- Holds a magnetic catch, or a safety switch of the same footprint, behind a machine's lift-off front panel.
- Three per machine: two stand on the lower sills, one on an upper beam. All three seats are flat tops of 50 mm wide steel tubes.
- Datums: the tube's top and its front end.
- Catch and switch are 45 mm high and 20 mm wide, with one M4 screw at the middle, 29 mm above the tube and 15 mm in from its outer side. The screw's tip passes 4 mm beyond the mounting face.
- The catch is 18.5 mm deep and must touch the panel's skin, 19.5 mm ahead of the tube's end.
- Pull: up to 60 N straight forward when the panel is taken off.
- Dry side of the machine, room temperature.
- Make 600 a year.

An angle folded from one strip of 2 mm DC01 gives a foot to weld and a face to screw to. The catch must touch a skin 19.5 mm ahead of the tube and is 18.5 mm deep, so the face stands 1 mm in front of the tube's end.

The face is 22 mm wide and 55 mm high and backs the whole 20 × 45 mm catch. The catch's lower edge is 6.5 mm up, clear of the bend.

At the foot, 60 N × 29 mm over 22 × 2² / 6 = 14.7 mm³ is 119 MPa, under the 140 MPa at which soft DC01 may begin to yield. Sheet of 1.5 mm would see 211 MPa and could stay bent.

Two millimetres is too thin for an M4 thread, so a 5.4 mm hole takes a clinch nut from behind. The bracket is laser cut, bent once, and powder coated with the frame.

CAD program (build123d, mm):

```python
"""Sill bracket. Stands on a sill or a beam; its face looks toward -y, the machine's front.

z = 0 is the tube's top, and y = 0 the mounting face, 1 mm in front of the tube's end; the screw's axis is at x = 0."""

from build123d import *

X, Y, Z = Vector(1, 0, 0), Vector(0, 1, 0), Vector(0, 0, 1)
ADD, CUT = Mode.ADD, Mode.SUBTRACT
skin, heavy_skin = 1.5, 2
front_panel_top = 733
catch_height = 45
pan_floor = 738


def both(reach):
    return -reach, reach


def size(pair):
    return pair[1] - pair[0]


class C(float):
    """A chamfer of 45 degrees, where a sketch's corner would name its radius."""


def outline(points):
    """A sketch through corners (u, v); (u, v, radius) is rounded, and (u, v, C(size)) chamfered."""
    with BuildSketch() as sketch:
        Polygon(*[p[:2] for p in points], align=None)
        for bevelled, amount in sorted({(isinstance(p[2], C), p[2]) for p in points if len(p) > 2}):
            corners = [Vector(*p[:2]) for p in points if p[2:] == (amount,) and isinstance(p[2], C) == bevelled]
            (chamfer if bevelled else fillet)([v for v in sketch.vertices() if Vector(v) in corners], amount)
    return sketch.sketch


def faces_of(points, t):
    """Both faces of a sheet that is folded at points and lies to their left. A third number is the inside radius; else it is t."""
    near, far = [], []
    places = [Vector(*p[:2]) for p in points]
    ways = [(b - a).normalized() for a, b in zip(places, places[1:])]
    for point, place, come, go in zip(points, places, [ways[0], *ways], [*ways, ways[-1]]):
        other = place + Z.cross(come + go) * (t / (1 + come.dot(go)))
        r, turn = (point[2] if len(point) > 2 else t), come.cross(go).Z
        radii = ((), ()) if abs(turn) < 1e-9 else ((r + t,), (r,)) if turn > 0 else ((r,), (r + t,))
        near.append((place.X, place.Y, *radii[0]))
        far.append((other.X, other.Y, *radii[1]))
    return near, far


def folded(points, t):
    """The section of a folded sheet."""
    near, far = faces_of(points, t)
    return outline(near + far[::-1])


def prism(sketch, axis, reach, mode=ADD):
    """Extrudes a sketch over a range of X (sketched in y, z), Y (in x, z) or Z (in x, y)."""
    plane = Plane.YZ if axis == X else Plane.XZ if axis == Y else Plane.XY
    add([Solid.extrude(face, axis * size(reach)) for face in sketch.moved(Pos(axis * reach[0]) * plane.location).faces()], mode=mode)


def rod(starts, way, d, length, mode=ADD):
    """A cylinder from one point, or from each of a list."""
    with Locations(*[Plane(p, z_dir=way).location for p in (starts if isinstance(starts, list) else [starts])]):
        Cylinder(d / 2, length, align=(Align.CENTER, Align.CENTER, Align.MIN), mode=mode)


def bore(starts, way, d, depth):
    rod(starts, way, d, depth, CUT)


CLINCH_HOLE = {3: 4.2, 4: 5.4, 5: 6.4}
catch_reach = pan_floor - front_panel_top + skin + catch_height / 2  # from a bracket's foot to its screw

with BuildPart() as part:
    prism(folded([(0, 55), (0, 0), (13, 0)], heavy_skin), X, both(11))
    bore((0, 0, catch_reach), Y, CLINCH_HOLE[4], heavy_skin)

result = part.part
```
